This cross wall stands between the castors and the battery bay of a carrying vehicle, and must keep wheel spray out of the bay. Heights are from the floor, widths from the centre line.

- Below: floor pan, top face at 25, 3 thick.
- Sides: walls with inner faces at ±248. Each has an inward ledge, underside at 224, reaching in to ±222.
- Above: deck support plate, underside at 248.
- Behind: two castor carriers at ±160. Each ends in a tab 40 wide, at height 100 to 103, and pushes up with 650 N.
- Castors: 75 x 30 wheels with 30 trail, swivelling about axes 49.5 behind this wall. They must turn fully.
- In front: a splash roof meets the wall at height 93 to 94, over its full width.

A cable bundle passes at each side, at ±196, height 196, in a grommet for a 25 mm hole. We build 100 vehicles a year.

A flat plate does all of this, so it is laser-cut from 2 mm S235, welded in and coated with the chassis.

Two 20 mm tabs drop into the pan and locate it. Above the side ledges it narrows to ±221, which clears them by 1 mm, and rises to 248 to carry the support plate.

The swivelling wheel crosses the wall's plane up to 48 mm either side of its axis and about 70 high. Each arch is 140 wide and 90 high, so the wheel passes freely while the arch stays below the splash roof. There are no other windows, since the bay in front must stay dry.

Slots of 40.2 x 3.2 take the carriers' tabs. 650 N on 40 x 2 mm is 8 MPa. About 10 mm of sheet remains between slot and arch. Beside each grommet hole, a 5 mm hole takes a cable tie.

The model, in FreeCAD:

```python
"""Beam bulkhead, lying flat: x is across the vehicle from the centre line, y the height from the floor; z = 0 is the face towards the castors."""

import FreeCAD as App
import Part
from FreeCAD import Vector

WIDTH = 500
HEIGHT = 250
SHOULDER = 226  # top of side walls and shells
WALL = 2
SIDE = WIDTH / 2
INSIDE = SIDE - WALL
RIGHT_LEFT = (-1, 1)
CASTOR_Y = 160
BEAM_T = 3
BEAM_TAB = 40
CASTOR_H = 100
SWING_W = 140
SWING_H = 90
PAN_T, FLOOR = 3, 25
TAB_W, TAB_PITCH, TAB_PLAY = 20, 90, 0.2
LEDGE_W = 28
GROMMET_D = 25
TIE_D, TIE_BESIDE = 5, 22  # a push-in tie grips the cables at each grommet
WALL_WAY_Y = 196
WALL_WAY_Z = 196
GROMMETS = [(s * WALL_WAY_Y, WALL_WAY_Z) for s in RIGHT_LEFT]  # no windows: it shuts battery and electrics off from the wheels


def holes(points, d):
    """Round holes through the plate."""
    return [Part.makeCylinder(d / 2, WALL, Vector(x, y, 0)) for x, y in points]


def patch(x0, x1, y0, y1):
    """A rectangle as thick as the plate."""
    return Part.makeBox(x1 - x0, y1 - y0, WALL, Vector(x0, y0, 0))


ledge = SHOULDER - WALL
corner = 2 * WALL
outline = Part.makePolygon([
    Vector(-INSIDE, FLOOR, 0),
    Vector(INSIDE, FLOOR, 0),
    Vector(INSIDE, ledge - corner, 0),
    Vector(INSIDE - corner, ledge, 0),
    Vector(-INSIDE + corner, ledge, 0),
    Vector(-INSIDE, ledge - corner, 0),
    Vector(-INSIDE, FLOOR, 0),
])
plate = Part.Face(outline).extrude(Vector(0, 0, WALL))

half = SIDE - LEDGE_W - 1
added = [patch(-half, half, ledge, HEIGHT - WALL)]  # it carries the top plate
for s in RIGHT_LEFT:
    added.append(patch((s * TAB_PITCH - TAB_W) / 2, (s * TAB_PITCH + TAB_W) / 2, FLOOR - PAN_T, FLOOR))
plate = plate.multiFuse(added).removeSplitter()

cuts = holes(GROMMETS, GROMMET_D)
cuts += holes([(y + TIE_BESIDE, z) for y, z in GROMMETS], TIE_D)
slot_w, slot_h = BEAM_TAB + TAB_PLAY, BEAM_T + TAB_PLAY
slot_y = CASTOR_H + BEAM_T / 2
for s in RIGHT_LEFT:
    x = s * CASTOR_Y
    cuts.append(patch(x - slot_w / 2, x + slot_w / 2, slot_y - slot_h / 2, slot_y + slot_h / 2))
    swing = patch(x - SWING_W / 2, x + SWING_W / 2, -SWING_H, SWING_H)
    upright = [e for e in swing.Edges if e.BoundBox.ZLength > WALL / 2]
    cuts.append(swing.makeFillet(20, upright))

result = plate.cut(cuts).removeSplitter()
Part.show(result)
```
